This is the turning top of a drone's outrunner motor. It joins magnet ring, shaft and propeller. Heights are from the top of the upper bearing's inner ring.

- Bearing: the inner ring's shoulder is 10.6 mm across. The part bears on it, through a fixed lip of 14 mm bore that ends at +2 mm.
- Coils reach +3.5 mm, out to 34 mm radius.
- Magnet ring: 80 mm outside, 77.4 mm bore, top edge at +6 mm.
- Shaft: 8 mm, with a 10 mm head seated at +15.5 mm.
- Propeller: four M3 screws on a 24 mm square, reaching down to +9 mm. A thin rain cap lies between, seated at +15.5 mm; it is flat out to 21 mm radius, and falls to +10.6 mm over the ring.
- Loads: 30 N upward, 1.1 N m, at up to 2300 rpm.
- It must run true and be light. 800 a year.

Running true decides the process: shaft bore, bearing boss and the seat for the magnet ring are turned in one chucking from 6061, then cross and windows are milled.

The boss is 10.4 mm across, so it touches only the inner ring. The disc starts at +4.5 mm, 1 mm above the coils, and is 2.5 mm thick. A 77.36 mm spigot centres the magnet ring under a 1 mm flange.

Above the disc only a cross rises to the propeller's seat. Its arms are 4 mm wide, round a 16 mm hub. Four 7.5 mm lobes end at 20.7 mm radius, inside the cap's flat, and give each M3 screw 6.5 mm of thread.

Windows between 22.5 and 36 mm radius leave eight spokes, 4 mm wide. Peak torque puts 1.1 / 0.0225 / 8 = 6 N on each, for a bending stress of about 6 MPa. The windows therefore save mass at little cost.

CAD program (CadQuery, mm):

```python
"""Motor bell. The top of the upper bearing's inner ring, from which the brief's heights run, is at z = 26."""

from math import hypot, sqrt
import cadquery as cq

RUNNING = 0.04  # off the shaft of a running fit
LEAD_IN = 0.4
BULKHEAD_Z = 2.5
BULKHEAD_T = 2.5
MOTOR_Z = BULKHEAD_Z + BULKHEAD_T
BASE_H = 23
BASE_LIP = 2
WINDOW_CORNER = 3
BEARING_688 = (8, 16, 5, 10.6, 13.4)
RING_D = 80
RING_BORE = 77.4
BELL_Z, BELL_FLANGE, BELL_SPIGOT, BELL_BOSS_D = 32, 1, 1.5, 10.4
BELL_HUB_D, BELL_ARM_W, BELL_LOBE_D = 16, 4, 7.5
BELL_SPOKES, BELL_SPOKE_W, BELL_WINDOW = 8, 4, (22.5, 36)
HUB_Z = 42  # the propeller's seat
CAP_T = 0.5
BELL_TOP = HUB_Z - CAP_T
PROP_SCREWS = 24  # side of their square


def corners(w, l):
    return [(sx * w / 2, sy * l / 2) for sx, sy in ((1, 1), (-1, 1), (-1, -1), (1, -1))]


def spoked(r0, r1, spokes, width, height):
    """The windows that are left between spokes, with a cutter's corners."""
    bars = (
        cq.Workplane("XY")
        .polarArray((r0 + r1) / 2, 0, 360, spokes)
        .rect(r1 - r0 + 2, width)
        .extrude(height)
    )
    return (
        cq.Workplane("XY")
        .circle(r1)
        .circle(r0)
        .extrude(height)
        .cut(bars)
        .edges("|Z")
        .fillet(WINDOW_CORNER)
    )


BEARING_TOP = MOTOR_Z + BASE_H - BASE_LIP


def bell_cross(z, height):
    """The raised cross that carries cap and propeller."""
    span = PROP_SCREWS * sqrt(2)
    plane = cq.Workplane("XY", origin=(0, 0, z))
    return (
        plane.circle(BELL_HUB_D / 2).extrude(height)
        .union(plane.rect(span, BELL_ARM_W).extrude(height))
        .union(plane.rect(BELL_ARM_W, span).extrude(height))
        .union(plane.polarArray(span / 2, 0, 360, 4).circle(BELL_LOBE_D / 2).extrude(height))
        # the inner corners, where the arms meet hub and lobes
        .edges("|Z")
        .filter(lambda e: hypot(e.Center().x, e.Center().y) < span / 2)
        .fillet(WINDOW_CORNER)
        .rotate((0, 0, 0), (0, 0, 1), 45)
    )


bore, spigot, web, top = BEARING_688[0], RING_BORE - RUNNING, BELL_Z - BELL_SPIGOT, BELL_Z + BELL_FLANGE
turned = [(bore, BEARING_TOP), (BELL_BOSS_D, BEARING_TOP), (BELL_BOSS_D, web), (spigot - 2 * LEAD_IN, web), (spigot, web + LEAD_IN), (spigot, BELL_Z), (RING_D, BELL_Z), (RING_D, top), (bore, top)]

result = (
    cq.Workplane("XZ")
    .polyline([(d / 2, z) for d, z in turned])
    .close()
    .revolve(360, (0, 0, 0), (0, 1, 0))
    .union(bell_cross(top, BELL_TOP - top))
    .cut(spoked(*BELL_WINDOW, BELL_SPOKES, BELL_SPOKE_W, BELL_TOP))
    .faces(">Z")
    .workplane(origin=(0, 0, BELL_TOP))
    .hole(bore)  # H7
    .pushPoints(corners(PROP_SCREWS, PROP_SCREWS))
    .hole(3)  # M3
)
```
